Touch guard over three front-tier terminals of a contactor.
- Datum: middle of the mounting face, x across, y up, z outward.
- Terminals at x -5.25, 5.25 and 15.75, y -19.2, plate tops at z 67.2. Two wires up to 4 mm² enter each from below.
- The screws are M3.5, their heads 6.2 across; the washers, 8.9 wide, rise to z 72.4 and must stay inside.
- Housing: 44 wide, ends at y -13. Front wall z 75.5 to 77, with windows 3.9 wide at x ±14, y -5.5 to -7.6.
- Housing webs 0.9 thick at x 0 and 10.5 reach y -25.2, z 64 to 75.
- Inside the cap these webs are 1.2 thick, with a third at x -10.5, as far as y -22.95 and z 75.2. A housing lip fills x 19.7 to 20.8, y -12 to -15.6, up to z 74.
- A bowed shroud lies underneath: radius 170, crest at z 62.5.
- Main screws at y -30 need a driver hole from y -26.6 outward.
- Snapped on once, by hand, after the screws are in.

The clip windows start only 5.4 mm behind the joint, and the arms measure 5.6 mm from root to catch. An arm 1.1 mm thick with a 0.5 mm catch then strains 1.5 x 1.1 x 0.5 / 5.6² = 2.6%. That is much for a glass-filled grade, so I mould the cap in unfilled PA6 V0.

The end stops at y -26.4, clear of the main screws' driver holes. Its underside is cut to the 170 mm bow of the shroud.

Each wire entry is 8.2 mm wide with a 2.4 mm tongue in the middle, which leaves 2.9 mm for each wire. Solid 4 mm² passes straight; stranded needs a slight slant. A shallow funnel leads the wires in. Slots 1.1 mm wide straddle the housing's webs.

Three driver wells with a 6.7 mm bore pass the screw heads. They end at z 72.7, above the raised washers, and keep them in. A slide forms the entries.

The model, in build123d:

```python
"""Lower cap."""

from build123d import *

WALL = 1.5
SKIN = 1.3
DRAFT = 0.5
PLAY, FIT, BARB = 0.25, 0.1, 0.5
WIDTH = 45
OVER_EARS = 77
BODY_Z = 61
TIER_Z = 77
CROWN_R, BULGE = 170, 1.5  # this cap's front and the shroud's are bowed across the width
THREAD_L = 5.2
DRIVER_D = 6.7
CLAMP_H = THREAD_L + 0.3  # the screw runs out of its thread before the washer meets the finger guard
GUARD_W, GUARD_GAP = 2.4, 1.2  # a tongue before each screw parts the entry into two that no finger enters
TIER_X, TIER_Y, CAP_Y, CAP_ROOT, CAP_WALL = 22, 13, (23.2, 25.4), 26.4, 0.8
AUX_PITCH, AUX_Y, AUX_Z = 10.5, 19.2, 67.2
NO_X, NC_X, COIL_X = WAYS = [AUX_PITCH * k for k in (-0.5, 0.5, 1.5)]
AUX_ENTRY = (8.2, 4)
FUNNEL_Z = 66.5
CAP_NOTCH_Z = 71
WEB_T = 0.9
CLIP_X = 14
CLIP_W = 3.4
CLIP_T = 1.1
CAP_CLIP = 5.5
WEB_Z = (64, 75)
FRONT = (0, 0, 1)
BACK = (0, 0, -1)
DOWN = (0, -1, 0)
LEFT = (-1, 0, 0)
SIDES = [Plane.YZ]
CUT = Mode.SUBTRACT


def span(size, middle=0):
    return size if isinstance(size, tuple) else (middle - size / 2, middle + size / 2)


def feature(sketch, plane, depth, draft=0, mirrors=(), mode=Mode.ADD):
    """Extrudes a sketch from a plane, drafts its walls, and mirrors it."""
    solids = extrude(sketch, depth, dir=FRONT, mode=Mode.PRIVATE).solids()
    if draft:
        solids = [solid.draft(solid.faces().sort_by(Axis.Z)[1:-1], Plane.XY, draft) for solid in solids]
    solids = [plane * solid for solid in solids]
    for about in mirrors:
        solids += [solid.mirror(about) for solid in solids]
    add(solids, mode=mode)


def pad(x, y, z, way=None, mirrors=(), r=0, draft=DRAFT, mode=Mode.ADD):
    """A rectangular boss that narrows along `way`, or has no draft without one."""
    low, high = (Vector(corner) for corner in zip(span(x), span(y), span(z)))
    size, along = high - low, Vector(way or FRONT)
    depth = abs(size.dot(along))
    plane = Plane((low + high - along * depth) / 2, z_dir=along)
    with BuildSketch(mode=Mode.PRIVATE) as outline:
        Rectangle(abs(size.dot(plane.x_dir)), abs(size.dot(plane.y_dir)))
        if r:
            fillet(outline.vertices(), r)
    feature(outline.sketch, plane, depth, draft if way else 0, mirrors, mode)


def pocket(*sizes, **words):
    pad(*sizes, **words, mode=CUT)


def rib(axis, reach, points, mirrors=(), mode=Mode.ADD):
    """A section of (y, z), (x, z) or (x, y) points, run along the axis X, Y or Z."""
    start, stop = span(reach)
    plane = {"X": Plane.YZ.offset(start), "Y": Plane.XZ.offset(-stop), "Z": Plane.XY.offset(start)}[axis]
    with BuildSketch(mode=Mode.PRIVATE) as section:
        Polygon(*points, align=None)
    feature(section.sketch, plane, stop - start, 0, mirrors, mode)


def backward(z):
    """A sketch plane that extrudes toward the panel; its x runs to the left."""
    return Plane((0, 0, z), x_dir=LEFT, z_dir=BACK)


def bow(z, mode=Mode.INTERSECT):
    """Trims to the bowed front whose crest is at z."""
    with Locations((0, 0, z - CROWN_R)):
        Cylinder(CROWN_R, OVER_EARS, rotation=(90, 0, 0), mode=mode)


def driver_wells(xs, y, z, outside):
    """Tubes that guide the screwdriver and stop the clamp washers."""
    with BuildSketch(mode=Mode.PRIVATE) as tubes, Locations([(-x, y) for x in xs]):
        Circle(outside / 2)
    with BuildSketch(mode=Mode.PRIVATE) as holes, Locations([(-x, y) for x in xs]):
        Circle(DRIVER_D / 2)
    feature(tubes.sketch, backward(z[1]), z[1] - z[0], DRAFT)
    feature(holes.sketch, backward(z[1]), z[1] - z[0] + FIT, DRAFT, mode=CUT)


def entry(x, width, y, z, height, way=None):
    """A wire entry over a terminal plate at z, with the tongue that keeps fingers out."""
    pocket(span(GUARD_W + 1, x), y, (z - FIT, z + GUARD_GAP), way)
    for s in (1, -1):
        pocket(span((width - GUARD_W) / 2, x + s * (width + GUARD_W) / 4), y, (z - FIT, z + height), way)


def clips(y, z, length):
    """Two snap arms that run in from y under a wall at z."""
    catch = y - length
    rib("X", span(CLIP_W, CLIP_X), [(y + 2.3, z - CLIP_T), (y + 2.3, z + 1), (y + FIT, z + 1), (y + FIT, z), (catch, z), (catch, z + BARB),
                                    (catch - 0.4, z + BARB), (catch - 1.8, z - 0.3), (catch - 1.8, z - CLIP_T)], SIDES)


def make_upper_cap():
    inner, outer = CAP_Y
    with BuildPart(mode=Mode.PRIVATE) as room:
        pad(2 * (TIER_X - CAP_WALL), (0, inner), (BODY_Z, TIER_Z), FRONT)
        bow(TIER_Z - SKIN)
    with BuildPart() as cap:
        pad(2 * TIER_X, (TIER_Y + FIT, CAP_ROOT), (BODY_Z, TIER_Z + 1), FRONT)
        rib("X", WIDTH, [(CAP_ROOT, BODY_Z + 2.3), (CAP_ROOT, TIER_Z + 1), (outer - 0.12, TIER_Z + 1), (outer, BODY_Z + 5)], mode=CUT)
        add(room.part, mode=CUT)
        clips(TIER_Y, TIER_Z - WALL, CAP_CLIP)
        driver_wells(WAYS, AUX_Y, (AUX_Z + CLAMP_H, TIER_Z + 1), 8.8)
        bow(TIER_Z)
        bow(BODY_Z + BULGE, CUT)
        for x in WAYS:  # wire entries
            pocket(span(AUX_ENTRY[0], x), (outer - 1.1, outer), (FUNNEL_Z, WEB_Z[1]), DOWN, draft=10)
            entry(x, AUX_ENTRY[0], (inner - PLAY, CAP_ROOT), AUX_Z, AUX_ENTRY[1])
        for x in (0, AUX_PITCH):  # slots for the partitions
            pocket(span(WEB_T + 2 * FIT, x), (inner - PLAY, CAP_ROOT), (WEB_Z[0] - FIT, WEB_Z[1] + FIT))
        pocket((TIER_X - SKIN, TIER_X), (outer - 1.1, outer), (CAP_NOTCH_Z, TIER_Z))
    return cap.part


result = make_upper_cap().mirror(Plane.XZ)
```
